- Joins a pallet stop to the side of a machine base, so that the stop can be taken off for transport.
- The stop is a steel channel, 150 mm high, 48 mm deep and 6 mm thick, standing square to the base. Its back faces the pallet.
- The base offers four M10 threads behind a 5 mm wall: 16 and 36 mm behind the channel's back, 42 mm above and below its middle.
- A sensor cable passes 24 mm behind the back, at mid-height. Its bush snaps into the base's wall, with catches 13.6 mm across on this side.
- Moment at the wall: 750 N m, pulling the channel's back away from the base.
- Screw heads mustn't stand outside the channel.
- 240 pieces a year.

All four screws fall inside the channel, so the plate needs no ears: 150 × 48 mm, the channel's own outline, welded round its end.

Under the moment it pivots on its rear edge. The front screws, 32 mm from that edge, take 750,000 × 32 / 2,336 = 10.3 kN each. Between them and the seam, which runs along the outside of the channel's back, the plate bends over a 16 mm lever. With 75 mm of width per screw, 10 mm of S235 sees about 130 MPa, and yields at 235.

The holes are 11 mm for M10. A 16 mm head at the front screw clears the channel's inner face by 2 mm, so the weld there has to run outside, on flush edges that give no corner for a fillet; that seam is to be tested. A 16 mm hole in the middle leaves room for the cable bush's catches.

The plate is flat, with through holes only, so it comes off the laser finished.

CAD program (CadQuery, mm):

```python
"""Stop plate. The origin is its middle, on the face toward the base; x runs along the channel's height, and the channel's back lies at y = -24."""

import cadquery as cq

CLEAR = {2.5: 2.9, 3: 3.4, 4: 4.5, 5: 5.5, 6: 6.6, 8: 9, 10: 11, 12: 13.5}  # ISO 273 medium
STOP_RAIL = (150, 48, 6)
STOP_END = 10
STOP_BOLTS = [(z, y) for z in (-42, 42) for y in (16, 36)]
SENSOR_EYE = 12
BUSH_ROOM = 4


def shifted(points, by):
    return [(x + by[0], y + by[1]) for x, y in points]


size = STOP_RAIL[:2]
thickness = STOP_END

result = (
    cq.Workplane("XY")
    .rect(*size)
    .pushPoints(shifted(STOP_BOLTS, (0, -STOP_RAIL[1] / 2)))
    .circle(CLEAR[10] / 2)
    .pushPoints([(0, 0)])
    .circle((SENSOR_EYE + BUSH_ROOM) / 2)
    .extrude(thickness)
)
```
